Each driven wheel of a warehouse truck hangs in an aluminium frame that rocks 3 degrees on two short pivots, one a side. Take the frame's outer face as zero. Inward, the frame has a 15 mm bore, 10.5 mm deep, with an M5 thread beyond it. Outward, a steel rail lies from 1.5 to 9.5 mm and holds a flanged plain bush of 15 mm bore. From 13.5 mm on, a fork flange passes. Each pivot carries about 0.4 kN of weight and 0.64 kN of drive force. A fitter must take it out from outside, with the fork raised, to drop the frame. That makes 800 pivots a year.

A plain pin does this job: 15 mm diameter and 22 mm long. It fills the 10.5 mm bore in the frame and stands out 11.5 mm, through the rail and 2 mm short of the passing fork.

The two forces add up to 0.75 kN. On the bush, 15 mm across and 9 mm long with its flange, that is 5.6 MPa. The bush's middle is 5 mm from the frame's face, so bending there is 750 x 0.005 = 3.8 N m, some 12 MPa in a 15 mm pin. Wear decides the material, not strength, so I part the pins from hardened and ground shaft, whose surface needs no more work.

An M5 countersunk screw runs through the middle into the frame. Its head sinks into the outer end, so nothing sticks out toward the fork. One key takes out the screw, but not yet the pin: a plain 5.5 mm hole would give nothing to pull by, and only 2 mm of smooth, hard pin stands out of the rail. So the hole is 5.3 mm, tapped M6 for 10 mm below the countersink. The M5 screw still passes, and an M6 screw then draws the pin. In a 5.3 mm hole the M6 thread has about 65% of its full height, plenty for a pin that slides in its bore. The shaft is hard only in its skin, so the core takes the tap. The inner end has a 0.5 mm chamfer to start it in the bore.

The part in CadQuery (millimetres):

```python
"""Trunnion. z = 0 is its inner end, on the floor of the frame's bore; z runs outward, and the frame's outer face is at z = 10.5."""

import cadquery as cq

SINK = 2.24  # ISO 10642 head over thread
LEAD_IN = 0.5
TRUNNION_D = 15
TRUNNION_L = 22
PULL_D, PULL_HOLE, PULL_TAP = 6, 5.3, 10  # M6 thread to draw the pin by, shown at its full diameter; the M5 screw passes through it


result = (
    cq.Workplane("XY")
    .circle(TRUNNION_D / 2)
    .extrude(TRUNNION_L)
    .faces("<Z")
    .edges()
    .chamfer(LEAD_IN)
    .faces(">Z")
    .workplane()
    .cskHole(PULL_HOLE, SINK * 5, 90)
    .faces(">Z")
    .workplane()
    .hole(PULL_D, (SINK * 5 - PULL_D) / 2 + PULL_TAP)  # the thread starts where the countersink ends
)
```
